Air housing for a robot vacuum's fan: it gathers 2.8 l/s from an impeller and sends it out to the rear. In mm from the shaft, x to the robot's right and y forward, with the motor's face as zero height, the impeller is 60 across, turns clockwise seen from above at 14,000 rpm, and reaches up to 10.3; the base plate's top is at 1.5, and 2.2 screws come through it at (32, 31), (−26, 31) and (3, −39), reaching 5 further. Above, the dust bin's underside lies at 15.5, and a foam ring of 29 bore and 37 outside must be squeezed to 2.8 under it. The air enters through a 26 eye, and with the bin lifted out no opening there may exceed 5, for children's fingers. Make 60,000 a year.

The foam ring fixes the height: its seat has to be at 12.7 mm. With a 1.6 mm roof, the impeller keeps 0.8 mm above it.

The chamber is a plain circle of 74 mm, set off from the shaft by (3, 2). The gap round the impeller therefore grows from 3.4 to 10.6 mm, as a spiral's would, but the shape stays simple to cut in a mould. The outlet leaves on the right toward the rear, the way the impeller throws the air. At 20 × 9.6 mm it passes the flow at about 15 m/s.

It is injection moulded in ABS, open below, so one core forms the chamber and the outlet. A guard of one ring and six spokes, each 1.2 mm wide, is moulded across the eye. Its slots are 4.5 mm wide and leave about 380 mm² open, so the air enters at 7 m/s. Three bosses, 7 mm tall, take the screws. On their own they would hardly hold to the wall: they overlap it by 0.3 mm at the foot and 0.05 mm at the top, in a neck 2.4 to 0.9 mm wide. Driving a screw with about 0.2 N m would bend that neck with over 60 MPa, and ABS yields at about 40, so a boss could tear off. A web 4 mm wide and 7 mm tall therefore joins each boss to the wall, which brings the stress down to about 12 MPa.

The model, in FreeCAD:

```python
"""Fan scroll."""

import math

import FreeCAD as App
import Part
from FreeCAD import Vector

DRAFT = 1
SHUT_DRAFT = 3
THIN = 1.6
THIN_CORNER = 0.8
SMALL_PILOT = 1.75
SMALL_BOSS_D = 4.6
PORT_Z = 43.7
FAN_Z = 31
SCROLL_OFFSET = (3, 2)
SCROLL_D = 74
OUTLET = (20, 42)
EYE_D = 26
GUARD_BAR = 1.2
GUARD_SPOKES = 6
FAN_T = 1.5
SCROLL_SCREWS = [(32, 31), (-26, 31), (3, -39)]
SCROLL_WEB = (3.5, 4)  # from a boss's centre into the wall: length, width

Z = Vector(0, 0, 1)


def narrowing(height, draft=DRAFT):
    return height * math.tan(math.radians(draft))


def disc(d, x, y, start, end):
    return Part.makeCylinder(d / 2, end - start, Vector(x, y, start))


def drafted_disc(d, x, y, height):
    """A round pad that stands on FAN_T and narrows upwards."""
    return Part.makeCone(d / 2, d / 2 - narrowing(height), height, Vector(x, y, FAN_T))


def drafted_rect(x0, x1, y0, y1, height, front, back):
    """A block that stands on FAN_T; its top is narrower by front at y0, by back at y1 and by the draft at both x sides."""
    side = narrowing(height)
    wedge = Part.makeWedge(
        x0, FAN_T, -y1, -y1 + back, x0 + side,
        x1, FAN_T + height, -y0, -y0 - front, x1 - side,
    )
    return wedge.rotated(Vector(0, 0, 0), Vector(1, 0, 0), 90)  # the wedge narrows along y


def volute(grow, height, front):
    x, y = SCROLL_OFFSET
    side = x + SCROLL_D / 2
    body = drafted_disc(SCROLL_D + 2 * grow, x, y, height)
    outlet = drafted_rect(side - OUTLET[0] - grow, side + grow, -OUTLET[1] - (0 if grow else 2), y, height, front, 0)
    return body.fuse(outlet).removeSplitter()


top = PORT_Z - FAN_Z

# the outlet's end leans by SHUT_DRAFT
scroll = volute(THIN, top - FAN_T, narrowing(top - FAN_T, SHUT_DRAFT))

pads = []
for x, y in SCROLL_SCREWS:
    pads.append(drafted_disc(SMALL_BOSS_D + 0.8, x, y, 7))
    # webs keep the screws' torque from tearing the bosses off the wall
    inward = math.degrees(math.atan2(SCROLL_OFFSET[1] - y, SCROLL_OFFSET[0] - x))
    web = drafted_rect(0, SCROLL_WEB[0], -SCROLL_WEB[1] / 2, SCROLL_WEB[1] / 2, 7, narrowing(7), narrowing(7))
    pads.append(web.rotated(Vector(0, 0, 0), Z, inward).translated(Vector(x, y, 0)))
scroll = scroll.multiFuse(pads).removeSplitter()

depth = top - THIN - FAN_T
cavity = volute(0, depth, narrowing(depth))
cavity = cavity.makeFillet(THIN_CORNER, [e for e in cavity.Edges if e.BoundBox.ZMin > top - THIN - 0.01])
scroll = scroll.cut(cavity)

for x, y in SCROLL_SCREWS:
    scroll = scroll.cut(disc(SMALL_PILOT, x, y, FAN_T, FAN_T + 7))

# a guard across the eye: no slot is wider than 4.5
ring = disc(15.8 + GUARD_BAR, 0, 0, top - THIN, top).cut(disc(15.8 - GUARD_BAR, 0, 0, top - THIN, top))
slots = disc(EYE_D, 0, 0, top - THIN, top).cut(disc(5.6, 0, 0, top - THIN, top)).cut(ring)
for k in range(GUARD_SPOKES):
    spoke = Part.makeBox(EYE_D, GUARD_BAR, THIN, Vector(0, -GUARD_BAR / 2, top - THIN))
    slots = slots.cut(spoke.rotated(Vector(0, 0, 0), Z, 360 * k / GUARD_SPOKES))
scroll = scroll.cut(slots)

result = scroll.removeSplitter()
Part.show(result)
```
